- Hangs a net's tube from a 4 mm release pin.
- Datum: axis of the net's tube, z up. Tube: 52 mm outside, plain ends, with 3 mm holes in its top at 12 mm either side of the link's middle. A net cord's 6 mm knot sits on its top, 22 mm from the link's middle toward the tube's near end.
- Pin axis, along the tube, at z 50.5 when loaded.
- The pin crosses a slot 8.4 mm wide. Above it is a vee with a round seat of 6.3 mm radius; the link is pushed up into this by hand, unseen, before the pin shuts.
- The link swings ±45° about the pin, under a round guide of 14 mm radius on the same axis.
- With the pin drawn it must fall out by its own weight, even when one end of the tube drops first. For this the slot's cheeks flare by 15° each, from 3 mm under the pin's axis down.
- Load: 132 N down.
- Outdoors. Each aircraft has two; 60 a year.

The link is a slim tongue on a saddle that fits a round tube, a shape that powder printing in PA12 makes in one piece. Only the eye is drilled to size afterwards.

The tongue is 6 mm thick, which leaves 2.4 mm of play in the slot so that it enters and falls freely. Its 12 mm round head fits the vee, and 1.8 mm chamfers lead it in. The eye is 5.5 mm for a 4 mm pin, so the pin's entry need not be exact. Beside the eye about 32 mm² remains, and 132 N gives 4 MPa.

Below an 8 mm neck, a foot 36 mm long and 22 mm wide spreads the load along the tube. Its top stays 3 mm below the guide.

A band 14 mm wide and 1.5 mm thick goes right round the tube, so the pull does not rest on adhesive alone. Two 3 mm pin holes match the tube's.

The part in build123d (millimetres):

```python
"""Link. Heights count from the axis of the aircraft's own tube, 72.5 mm above the axis of the net's tube."""

from build123d import *

BOND = 0.2  # glue line in printed seats
UPPER_D = 63
LOWER_D = 52
TUBE_GAP = 15
LOWER_Z = -(UPPER_D + LOWER_D) / 2 - TUBE_GAP  # axis of the net's tube
PIN_Z = -22
PIN_D = 4
TONGUE_T = 6
TONGUE_W = 12
TONGUE_NECK = 8
TONGUE_TIP = 1.8
TONGUE_EYE = 5.5
TONGUE_Z = PIN_Z - (TONGUE_EYE - PIN_D) / 2  # the eye hangs on the pin
LINK_FOOT, LINK_FOOT_W, LINK_GAP, BAND_W, BAND_T, LINK_PIN, LINK_PIN_X = 36, 22, 3, 14, 1.5, (3, 10), 12
GUIDE_R = 14
LINK_FOOT_R = PIN_Z - LOWER_Z - GUIDE_R - LINK_GAP
BASE = (Align.CENTER, Align.CENTER, Align.MIN)
TOP = (Align.CENTER, Align.CENTER, Align.MAX)

inner = LOWER_D / 2 + BOND
with BuildPart() as link:
    with Locations(Location((0, 0, TONGUE_Z), (0, 90, 0))):  # head: pushed up into the vee, it brings the eye to the pin
        Cylinder(TONGUE_W / 2, TONGUE_T)
    chamfer(link.edges().filter_by(GeomType.CIRCLE), TONGUE_TIP)
    with Locations((0, 0, TONGUE_Z)):
        Box(TONGUE_T, TONGUE_NECK, TONGUE_Z - LOWER_Z, align=TOP)
    with Locations(Location((0, 0, LOWER_Z), (0, 90, 0))):
        Cylinder(inner + BAND_T, BAND_W)
    with BuildSketch(Plane.YZ):  # foot
        with Locations((0, LOWER_Z)):
            Circle(LINK_FOOT_R)
            Rectangle(LINK_FOOT_W, LOWER_D, align=(Align.CENTER, Align.MIN), mode=Mode.INTERSECT)
    extrude(amount=LINK_FOOT / 2, both=True)
    with Locations(Location((0, 0, TONGUE_Z), (0, 90, 0))):
        Cylinder(TONGUE_EYE / 2, 2 * TONGUE_T, mode=Mode.SUBTRACT)
    with Locations(Location((0, 0, LOWER_Z), (0, 90, 0))):
        Cylinder(inner, 2 * LINK_FOOT, mode=Mode.SUBTRACT)
    with Locations(*[(s * LINK_PIN_X, 0, LOWER_Z) for s in (1, -1)]):
        Cylinder(LINK_PIN[0] / 2, LOWER_D, align=BASE, mode=Mode.SUBTRACT)

result = link.part
```
